Wanted: the leaf that throws a 10 A contact open and shut in an iron's thermostat, 200,000 a year. Distances are from the rivet axis, heights from the leaf's underside.

- Moving contact at 10.5 mm, head down: head 3.2 mm, shank 1.5 mm, to be staked. It jumps 0.35 mm.
- The front, from 34.8 to 38.3 mm, is welded under a lever's bar, 14.5 mm wide. The bar's welds lie 5.2 mm either side of centre.
- At 36 mm a ceramic pin lifts the leaf by its 3.4 mm shoulder. Its 2 mm tip passes through and draws back 1.6 mm.
- Pivot at 29.5 mm, height 0 when cold and off: a hook, 5.8 mm wide and 0.5 mm thick, its foot leaning 12° outward, with a slot 2.2 × 0.6 mm. The leaf must thrust outward on it with 40 N and flip as the front rises past it.

Temperature up to 250 °C.

A leaf that flips needs one part in compression and another in tension, and one stamping can give both. A tongue, 5 mm wide, is slit free inside a 6.4 mm window and stays rooted next to the contact. It bows down and pushes on the hook. Two 1.7 mm legs beside it carry the 40 N back to the front bar, at 39 MPa in 0.3 mm strip.

The tongue's last millimetre turns up at 18°, against the hook's 12°. Its shoulders therefore rock on their lower edge, and a nib, 2 mm wide and 1 mm long, keeps it in the slot. The hook has 0.3 mm a side in the window.

At the front a 14 mm bar takes the welds. A 5.2 mm pad rests on the pin's shoulder, with a long slot for its tip.

It is hard 301, formed with the tongue's bow flatter than drawn, so that the hook must squeeze it into the drawn shape and so gets its 40 N, then tempered, and silvered because bare legs would give off about 1.6 W at 10 A.

The part in CadQuery (millimetres):

```python
"""Snap blade."""

from math import atan2, copysign, cos, radians, sin, tan
import cadquery as cq

push_x = 36
contact_x, anchor_x = 10.5, 34.8  # the two ends of the snap blade's span
notch_x = 29.5  # where the tongue bears on the hook
corner_r = 1.2
contact_hole = 1.6
contact_edge = 3
push_hole = 2.2
push_slot = (-2, 0.2)  # the pin's tip draws back 1.6 as the bimetal curls
hard_bend = 4  # inner bend radius of spring strip, in thicknesses
lever_len = 38.3
blade_t, blade_w, blade_window, pad_x, pad_w = 0.3, 9.8, 6.4, 31.2, 5.2
ear_w, ear_len = 2.2, 0.5
bar_w = 14
tongue_x, tongue_w, tongue_angle, bow_r = 13, 5, 12, 30
tip_len, tip_angle = 1, 18  # the tongue's turned-up tip
nib_w, nib_len, notch_drop = 2, 1, 0.15
slope = tan(radians(tongue_angle))
nib_dx, nib_dz = cos(radians(tip_angle)), sin(radians(tip_angle))
tip_x, tip_drop = notch_x - tip_len * nib_dx, notch_drop + tip_len * nib_dz
bow_x = (tongue_x + tip_x + tip_drop / slope) / 2
tongue_line = [(tongue_x - 0.6, blade_t / 2), (tongue_x, blade_t / 2), (bow_x, blade_t / 2 - (bow_x - tongue_x) * slope),
               (tip_x, blade_t / 2 - tip_drop), (notch_x, blade_t / 2 - notch_drop)]
nib_line = [tongue_line[-1], (notch_x + nib_len * nib_dx, tongue_line[-1][1] + nib_len * nib_dz)]
FROM_X = (False, True, False)


def strip(line, t, width, *inner_radii):
    """A bent strip of one thickness along its middle line."""
    headings = [atan2(q[1] - p[1], q[0] - p[0]) for p, q in zip(line, line[1:])]

    def beside(point, heading, distance):
        return (point[0] - distance * sin(heading), point[1] + distance * cos(heading))

    def side(offset):
        points = [beside(line[0], headings[0], offset)]
        for corner, a, b, inner_r in zip(line[1:-1], headings, headings[1:], inner_radii):
            middle = (a + b) / 2
            r = copysign(inner_r + t / 2, b - a)  # positive where the strip bends upward
            centre = beside(corner, middle, r / cos((b - a) / 2))
            points += [beside(centre, heading, offset - r) for heading in (a, middle, b)]
        return points + [beside(line[-1], headings[-1], offset)]

    upper, lower = side(t / 2), side(-t / 2)
    profile = cq.Workplane("XZ").moveTo(*lower[0])
    for points in (upper, lower[::-1]):
        profile = profile.lineTo(*points[0])
        for i in range(1, len(points) - 1, 3):
            profile = profile.lineTo(*points[i]).threePointArc(points[i + 1], points[i + 2])
        profile = profile.lineTo(*points[-1])
    return profile.close().extrude(width / 2, both=True)


def push_opening():
    """The push pin's slot, alike in lever and blade."""
    return (
        cq.Workplane("XY")
        .center(push_x + sum(push_slot) / 2, 0)
        .slot2D(push_slot[1] - push_slot[0] + push_hole, push_hole)
        .extrude(blade_t)
    )


def plate(start, end, width):
    return cq.Workplane("XY", origin=(start, 0, 0)).box(end - start, width, blade_t, centered=FROM_X)


def flat_blade():
    start, end = contact_x - contact_edge, lever_len + ear_len
    ear_y = (blade_w - ear_w) / 2
    ears = (
        cq.Workplane("XY", origin=(anchor_x, 0, 0))
        .pushPoints([(0, -ear_y), (0, ear_y)])
        .box(end - anchor_x, ear_w, blade_t, centered=FROM_X)
        .edges("|Z and >X")
        .fillet(0.5)
    )
    # lies under the lever's front bar
    bar = plate(anchor_x, lever_len, bar_w).edges("|Z").fillet(corner_r)
    # the push pin's shoulder bears under this pad
    pad = plate(pad_x, lever_len, pad_w).edges("|Z").fillet(0.5)
    contact = cq.Workplane("XY").center(contact_x, 0).circle(contact_hole / 2).extrude(blade_t)
    return (
        plate(start, lever_len, blade_w)
        .edges("|Z and <X")
        .fillet(2)
        .union(bar)
        .union(ears)
        .cut(plate(tongue_line[0][0], anchor_x, blade_window))
        .union(pad)
        .cut(contact)
        .cut(push_opening())
    )


result = (
    flat_blade()
    .union(strip(tongue_line, blade_t, tongue_w, hard_bend * blade_t, bow_r, hard_bend * blade_t))
    .union(strip(nib_line, blade_t, nib_w))
)
```
